A towing vehicle has a channel beam across the inside of its stern, and each end of the beam must be joined to the hull's side plate. Take the stern sheet's inner face and the beam's mid-height as datum. The channel is 120 mm high and 40 mm deep, 3 mm thick, with its web on the stern and its flanges pointing forward. It stops 7.9 mm short of the 2.3 mm side plate. The side plate has two 9 mm holes for M8 bolts from outside, 20.1 mm forward, one 5 mm below and one 37 mm above mid-height. They can't be moved, because the track passes below them. A seam weld fills the corner of stern and side plate; keep 6 mm clear of the stern. The tow ball, 223 mm up and 60 mm behind, pulls back with 770 N and presses down with 710 N. We build 120 vehicles a year, with two ends each.

The ball twists the beam with 770 × 0.223 + 710 × 0.060 = 214 Nm, so each end passes on 107 Nm. The two bolts are only 42 mm apart and would have to hold 2.5 kN each by friction in 9 mm holes. I let them locate the beam, and weld the plate to the side plate along its front and top edges to carry the twist.

That asks for a weldable plate that fills the gap: 7.9 mm S235, laser-cut, with two M8 threads drilled and tapped. The thickness gives six turns of thread, so no nuts are needed inside the channel.

It is 120 mm high, like the channel. It is 34 mm deep, not 40, because it starts 6 mm forward of the stern to clear the seam weld. Its front edge is flush with the flanges, where a welder can reach it. The corners have a 2 mm radius.

The part in CadQuery (millimetres):

```python
"""Beam end."""

import cadquery as cq

SHEET = 1.9
THICK = 7.94
BEAM_Z, BEAM_H, BEAM_D = 285, 120, 40  # channel inside the stern
BEAM_BOLT_X, BEAM_RELIEF = 22, 6  # the ends stand back from the welds in the tub's corners
BEAM_BOLTS = [(BEAM_BOLT_X, BEAM_Z + z) for z in (-5, 37)]  # both heads stand above the track's bend round the idler

result = (
    cq.Workplane("XY")
    .box(BEAM_D - BEAM_RELIEF, BEAM_H, THICK, centered=(False, True, False))
    .translate((BEAM_RELIEF, 0, 0))
    .edges("|Z")
    .fillet(2)
    .faces(">Z")
    .workplane(origin=(0, 0, 0))
    .pushPoints([(x - SHEET, z - BEAM_Z) for x, z in BEAM_BOLTS])
    .hole(8)
)
```
